- One upright bar of a machine fence made of welded aluminium panels.
- Three level rails of 50 mm square tube, 2 mm wall, hold it. Datum: the inner floor of the lowest rail.
- It enters that rail through its upper wall, 46 to 48 mm up; passes through both walls of the middle rail, between 1,173 and 1,223; and enters the top rail at 2,208. The top rail's inner ceiling is at 2,256.
- All holes are 20.3 mm, at a pitch of 56 mm.
- Load: a person pushes on one bar with 250 N, anywhere.
- In normal work the machine carries cartons past the fence's bars, at the nearest 196 mm away, where it lifts them off the conveyor. Nobody may reach them through the fence.
- The panel is coated as a whole.
- 3,120 a year, so cost per piece counts.

At this number a bar should need one saw cut at each end and nothing else. Round tube of 20 mm slides through the drilled rails with 0.3 mm of play and leaves slots of 36 mm.

Those slots are too wide for bars alone to guard the machine. An arm goes through, and ISO 13857 then asks for 850 mm to the nearest danger; the cartons come as near as 196 mm, which is 654 mm too near. The holes fix the bar's diameter and pitch, so the panels' designer is asked for clear polycarbonate sheet, 4 mm thick, over all slots on the machine's side, where the rails stand 15 mm proud of the bars and leave room for it. It comes in two rows, 1,119 mm high under the middle rail and 979 mm above it, with 3 mm left at each rail for its growth in warmth, and is cut close round whatever passes through the fence. Clips screwed to the rails hold it, so the bar needs no holes. The sheet goes on after the coating, whose oven would soften it. The machine must not run without it.

The longest free length is 1,173 − 48 = 1,125 mm. A push of 250 N at its middle gives 250 × 1,125 / 4 = 70 N m. With a 1.6 mm wall the section modulus is 394 mm³, so the stress is 178 MPa, which 6061-T6 bears. A 1 mm wall would reach 260 MPa, with no margin left.

The bar is 2,255.5 mm long. It stands on the lowest rail's floor and ends 0.5 mm under the top rail's ceiling, so it never holds the top rail off its seat. Powder coating goes on with the finished panel.

The model, in CadQuery:

```python
"""Fence bar."""

import cadquery as cq

FENCE_H = 2315
PROFILE = 50
PROFILE_WALL = 2
LOW_RAIL_Z = 80
BAR_D = 20
BAR_WALL = 1.6
BAR_FOOT, BAR_TOP = LOW_RAIL_Z - PROFILE / 2 + PROFILE_WALL, FENCE_H - PROFILE_WALL - 0.5
BAR_L = BAR_TOP - BAR_FOOT
outer = BAR_D
inner = BAR_D - 2 * BAR_WALL
height = BAR_L

result = cq.Workplane("XY").circle(outer / 2).circle(inner / 2).extrude(height)
```
